Needed: 400 pistons a year for a gripper's 40 mm air cylinder, working both ways at up to 10 bar. From the rear cap's inner face, the front wall is at 27.35 mm, and 1.3 mm air holes open into the cylinder's side at 0.85 and 25.35 mm; the seal must never cross them. The stroke is 7.75 mm, from the bare cap to a glued nitrile ring (16 mm bore, 28 mm outside, 2 mm thick) that meets the front wall. An 11.94 mm steel rod enters 7 mm from the front, sealed by an 11.5 x 1.5 O-ring, and is held by an M6x16 socket-head screw from the rear. The piston seal is an X-ring, 32.92 x 3.53.

The stroke leaves 19.6 mm of the 27.35 mm for piston and rubber. The piston is 18.6 mm long, and the ring stands 1 mm proud of a hub that also centres it. The hub meets the wall before the rubber can be crushed further.

It is turned from 6061-T6 and anodised. The 39.9 mm land covers only 2.4 to 15.9 mm of the length. The 30 mm bosses at either end leave room for air, so both holes stay open at the stops.

The X-ring's groove has a 34 mm floor, which leaves 3 mm for the 3.53 mm cord. The rod's O-ring sits in the socket wall, in a 14.3 mm groove. The screw head sinks into an 11 mm pocket, 6.6 mm deep, so it never touches the cap. A 5 mm floor between pocket and socket takes the clamping force.

The part in OpenSCAD (millimetres):

```openscad
// Piston.

$fn = 96;

EDGE = 0.3;
LEAD_IN = 0.5;
SEAL_RAMP = 30;  // slope of the seals' lead-ins
BORE_D = 40;
ROD_D = 12;
PISTON_D = BORE_D - 0.1;
PISTON_L = 18.6;
// the bosses keep the land clear of both airways
BOSS_D = 30;
LAND_FROM = 2.4;
LAND_TO = 15.9;
HUB_D = 16;
HUB_L = 1;
SOCKET_DEPTH = 7;  // pilots the rod's end
// for an ISO 4762 M6 screw
POCKET_D = 11;
POCKET_DEPTH = 6.6;
SCREW_HOLE_D = 6.6;
SEAL_GROOVE_D = 34;
SEAL_GROOVE_W = 4.15;
SEAL_AT = (LAND_FROM + LAND_TO) / 2;
// groove of the rod's O-ring
GLAND_D = 14.3;
GLAND_W = 2.15;
GLAND_AT = 15.3;

// Length of a seal's lead-in that rises so far.
function ramp(rise, angle = SEAL_RAMP) = rise / tan(angle);

r = PISTON_D / 2;
boss = BOSS_D / 2;
seat = PISTON_L - HUB_L;
floor = PISTON_L - SOCKET_DEPTH;

module profile() {
    difference() {
        // Rear boss, land, bumper seat and hub, then the rod's socket and the screw's hole and pocket
        polygon([
            [POCKET_D / 2 + LEAD_IN, 0], [boss - EDGE, 0], [boss, EDGE], [boss, LAND_FROM],
            [r - LEAD_IN, LAND_FROM], [r, LAND_FROM + LEAD_IN], [r, LAND_TO - ramp(LEAD_IN)],
            [r - LEAD_IN, LAND_TO], [boss, LAND_TO], [boss, seat - EDGE], [boss - EDGE, seat],
            [HUB_D / 2, seat], [HUB_D / 2, PISTON_L - EDGE], [HUB_D / 2 - EDGE, PISTON_L],
            [ROD_D / 2 + EDGE, PISTON_L], [ROD_D / 2, PISTON_L - EDGE], [ROD_D / 2, floor],
            [SCREW_HOLE_D / 2, floor], [SCREW_HOLE_D / 2, POCKET_DEPTH + EDGE],
            [SCREW_HOLE_D / 2 + EDGE, POCKET_DEPTH],
            [POCKET_D / 2, POCKET_DEPTH], [POCKET_D / 2, LEAD_IN]
        ]);
        // Grooves of the piston seal and the rod's O-ring
        translate([r, SEAL_AT])
            square([PISTON_D - SEAL_GROOVE_D, SEAL_GROOVE_W], center = true);
        translate([ROD_D / 2, GLAND_AT])
            square([GLAND_D - ROD_D, GLAND_W], center = true);
    }
}

module piston() {
    rotate_extrude() profile();
}

piston();
```
